This is the central casing of a turbomolecular pump, 200 a year. It joins two housings, collects the exhaust gas and takes 150 W into water at 2 bar. Heights are from the lower joint, angles from +x.

- Below: register bore Ø108, 4.5 deep, its mouth rebated to Ø113.6, 1.5 deep, for an O-ring 108 × 2; M5 bolts on radius 71.5 at 60, 180, 300°, entering 9.5.
- Above, joint at 20: housing bore Ø126, its mouth rebated to Ø131.6, 1.5 deep, for an O-ring 126 × 2; M5 screws on the same radius every 60°, entering 7.5.
- Lowest stator rim, Ø115 to Ø122.7, rests at 26.5; a lip of Ø123 bore hangs 1.5 below that.
- Bearing carrier: Ø56 spigot, 4 long, Ø76 flange resting at 19; four M4 on radius 32 at 45°.
- Foreline stub at −90°, height 10, shoulder 75.5 from the axis: M14×1, 18 long, Ø14 land, O-ring 14 × 1.5.
- Two G1/8 water elbows facing front, at x ±50.
- G1/8 nitrogen port at 90°, feeding a Ø20 well below, centred at y 41.

Water and vacuum share this part, so I want pore-free metal between them: 6061 bar, turned, then milled and drilled. The registers come from turning. The lower spigot is 0.015 mm a side under its bore, because it lines up the bearings.

The waterways are straight drillings at mid-height: two of 6 mm, 87 mm long, joined by a 5 mm one across the rear, whose open end is plugged. The cross drilling passes 3.5 mm from the central bore.

Gas collects on the floor at 19 mm and drops into a 12 mm well, 15 mm deep. The well is blind, so dust stays out of the motor room. A 10.5 mm bore leads from it to the stub's thread.

Six M5 holes run right through. Three of them also take the bolts from below: 7.5 and 9.5 mm of screw leave 3 mm between the ends. Spot faces give the round side flat seats for the seals.

The model, in build123d:

```python
"""Middle body."""

from collections import namedtuple
from math import cos, radians, sin
from build123d import *

STACK_SLIP = 0.07
REGISTER_SLIP = 0.015  # a side, off the two spigots that line the bearings up: turned to H6/g5
EDGE = 0.4  # chamfer
SMALL_SEAL_H = 1.15
SPIGOT_H = 4
Thread = namedtuple("Thread", "d pitch depth drill drill_depth")  # a blind tapped hole
BODY_R = 76.5
BODY_H = 20
PORT_H = BODY_H / 2
LOWER_SPIGOT_R, CENTRE_R, GAS_FLOOR, STACK_FOOT = 54, 28, 19, 26.5
WELL_D, WELL_Y, WELL_DEPTH = 12, -45, 15  # gas well, blind, so that dust stays out of the motor room
WATER_X, SPOT_D, SPOT_Y = 50, 18, -49
PIPE_PORT = Thread(9.728, 0.907, 10, 8.8, 13)  # G1/8, ISO 228
WATER_D, WATER_L, CROSS_D, CROSS_Y = 6, 87, 5, 34  # waterways
PLUG_PORT = Thread(8, 1, 9.5, 7, 12)
PLUG_X = 64
PLUG_SPOT_D = 10
PURGE_FACE, PURGE_D, PURGE_Y = 75, 3, 47  # G1/8 at the rear, into the motor room, for barrier gas and venting
BOLT_D, BOLT_R = 5, 71.5
UPPER_ANGLES = range(0, 360, 60)
CARRIER_SCREW_R = 32
CARRIER_SCREWS = 4
SHROUD_R = 58.7
STACK_R = 63
NEST_R = 61.5
NEST_H = 2
STUB_Y = -75.5
STUB_BORE = 10.5
STUB_PORT = Thread(14, 1, 19.5, 13, 21.5)
STUB_LAND, STUB_LAND_BORE = 2.5, 14.25  # a plain land under the shoulder is the O-ring's inner wall
STUB_SEAL_D = 17.8


def section(profile):
    """Half section through the axis, from (radius, height) corners."""
    return Face(Wire.make_polygon([(r, 0, z) for r, z in profile]))


def radial(angle, radius, z):
    """A plane that looks outward from the axis, with its y upward."""
    out = Vector(1, 0, 0).rotate(Axis.Z, angle)
    return Plane(out * radius + Vector(0, 0, z), x_dir=out.rotate(Axis.Z, 90), z_dir=out)


def bore(plane, d, depth, places=((0, 0),)):
    """Flat-bottomed holes into the part being built."""
    with BuildSketch(plane, mode=Mode.PRIVATE) as holes:
        with Locations(*places):
            Circle(d / 2)
    extrude(holes.sketch, amount=-depth, mode=Mode.SUBTRACT)


def tapped(plane, thread, places=((0, 0),)):
    bore(plane, thread.drill, thread.drill_depth, places)
    bore(plane, thread.d, thread.depth, places)


def circle_of(radius, angles):
    return [(radius * cos(radians(a)), radius * sin(radians(a))) for a in angles]


UPPER_BOLTS = circle_of(BOLT_R, UPPER_ANGLES)
CARRIER_HOLES = circle_of(CARRIER_SCREW_R, range(45, 360, 360 // CARRIER_SCREWS))
LOWER_FIT_R, UPPER_FIT_R, NEST_FIT_R = LOWER_SPIGOT_R - REGISTER_SLIP, STACK_R - STACK_SLIP, NEST_R - STACK_SLIP
BODY_BELOW = [(LOWER_FIT_R - EDGE, -SPIGOT_H), (LOWER_FIT_R, EDGE - SPIGOT_H), (LOWER_FIT_R, 0), (BODY_R - EDGE, 0), (BODY_R, EDGE)]
BODY_ABOVE = [(BODY_R, BODY_H - EDGE), (BODY_R - EDGE, BODY_H), (UPPER_FIT_R, BODY_H), (UPPER_FIT_R, STACK_FOOT - NEST_H - EDGE),
              (UPPER_FIT_R - EDGE, STACK_FOOT - NEST_H), (NEST_FIT_R, STACK_FOOT - NEST_H), (NEST_FIT_R, STACK_FOOT)]
BODY_INSIDE = [(CENTRE_R, -SPIGOT_H), (CENTRE_R, GAS_FLOOR), (SHROUD_R, GAS_FLOOR), (SHROUD_R, STACK_FOOT)]

ports = [(-WATER_X, 0), (WATER_X, 0)]
foreline, water, purge = radial(-90, -STUB_Y, PORT_H), radial(-90, -SPOT_Y, PORT_H), radial(90, PURGE_FACE, PORT_H)
cross = Plane((PLUG_X, CROSS_Y, PORT_H), z_dir=(1, 0, 0))
with BuildPart() as body:
    revolve(section(BODY_BELOW + BODY_ABOVE + BODY_INSIDE[::-1]), Axis.Z)
    bore(Plane.XY.offset(BODY_H), BOLT_D, BODY_H, UPPER_BOLTS)
    bore(Plane.XY.offset(GAS_FLOOR), 4, GAS_FLOOR + SPIGOT_H, CARRIER_HOLES)
    bore(Plane.XY.offset(GAS_FLOOR), WELL_D, WELL_DEPTH, [(0, WELL_Y)])
    split(bisect_by=foreline, keep=Keep.BOTTOM)
    bore(foreline, STUB_SEAL_D, SMALL_SEAL_H)
    bore(foreline, STUB_LAND_BORE, STUB_LAND + 0.5)
    tapped(foreline, STUB_PORT)
    bore(foreline, STUB_BORE, WELL_Y - STUB_Y)
    bore(water, SPOT_D, -BODY_R, ports)
    tapped(water, PIPE_PORT, ports)
    bore(water, WATER_D, WATER_L, ports)
    bore(cross, PLUG_SPOT_D, -BODY_R)
    tapped(cross, PLUG_PORT)
    bore(cross, CROSS_D, PLUG_X + WATER_X)
    bore(purge, SPOT_D, -BODY_R)
    tapped(purge, PIPE_PORT)
    bore(purge, PURGE_D, PURGE_FACE - PURGE_Y)
    bore(Plane.XY.offset(-SPIGOT_H), 2 * PURGE_D, -SPIGOT_H - PORT_H - PURGE_D, [(0, PURGE_Y)])

result = body.part
```
